A propeller turns round a flooded motor at up to 3,500 rpm. This shaft guides its rotor; the motor's torque doesn't pass through it. Datum: the outer face of the rear bush's flange, forward positive, in mm.
- Bushes with a 5.02 bore, from 0 to 5 and from 50 to 55.
- Rotor disc with a 5.00 bore, from -5.0 to -0.2, which must stay on the shaft.
- A collar 5.5 long from 55.1, fixed with an M3 set screw at its middle. It comes off to change the bushes.
- Ahead, 51 N goes from disc to rear flange directly. Astern, 40 N goes from disc through shaft and collar to the front flange.
- Room: to 67 in front, and to -9 behind within 10 mm across.
- 160 a year, in fresh and salt water, with no other lubricant.

Water is the lubricant, so the shaft must not rust: 316, turned and then ground where it runs.

It has two diameters. The running part is 4.96, which leaves 0.06 in the bushes for a film of water. The last 7 mm is 5.03, for a press fit in the disc. The step lies level with the disc's front, so the running part enters the bushes freely.

Astern thrust tries to pull the disc off backward, and a press fit alone shouldn't carry that. A groove of 4 mm right behind the disc takes a retaining clip. At this weakest section 40 N gives 3.2 MPa.

Under the collar is a neck 4.4 across and 3.5 wide. The set screw marks the steel there, below the running surface, so the shaft still draws out through the bushes. If the screw slips, the neck's wall stops it. Overall length is 68.2.

CAD program (FreeCAD, mm):

```python
"""Shaft. z runs forward; the brief's datum, the outer face of the rear bush's flange, lies at z = -36."""

import FreeCAD as App
import Part
from FreeCAD import Vector

HUB_TOP = 15
RING_T = 3
RING_TOP = HUB_TOP + RING_T
SHAFT_D, SHAFT_RUN, SHAFT_PRESS, SHAFT_TOP, SHAFT_EDGE = 5, 4.96, 5.03, 25, 0.4
BUSH_T = 1
DISC_Z = -41
DISC_T = 4
DISC_BOSS = 0.8
E_GROOVE = 4
E_T = 0.7
SHAFT_END = DISC_Z - 2.2
COLLAR_L = 5.5
NECK_D = 4.4
NECK_W = 3.5
COLLAR_Z = RING_TOP + BUSH_T + 0.1
NECK_Z = COLLAR_Z + COLLAR_L / 2


def revolved(profile):
    points = [Vector(r, 0, z) for r, z in profile]
    face = Part.Face(Part.makePolygon(points + points[:1]))
    return face.revolve(Vector(0, 0, 0), Vector(0, 0, 1), 360)


SHAFT_STEP = DISC_Z + DISC_T + DISC_BOSS
SHAFT_GROOVES = [(NECK_D, NECK_Z - NECK_W / 2, NECK_W), (E_GROOVE, DISC_Z - E_T - 0.05, E_T + 0.05)]      # diameter, start, width


def make_shaft():
    shaft = revolved([(0, SHAFT_END), (SHAFT_PRESS / 2 - SHAFT_EDGE, SHAFT_END), (SHAFT_PRESS / 2, SHAFT_END + SHAFT_EDGE), (SHAFT_PRESS / 2, SHAFT_STEP), (SHAFT_RUN / 2, SHAFT_STEP),
                      (SHAFT_RUN / 2, SHAFT_TOP - SHAFT_EDGE), (SHAFT_RUN / 2 - SHAFT_EDGE, SHAFT_TOP), (0, SHAFT_TOP)])
    for d, z, width in SHAFT_GROOVES:
        start = Vector(0, 0, z)
        ring = Part.makeCylinder(SHAFT_D, width, start).cut(Part.makeCylinder(d / 2, width, start))
        shaft = shaft.cut(ring)
    return shaft


result = make_shaft()
Part.show(result)
```
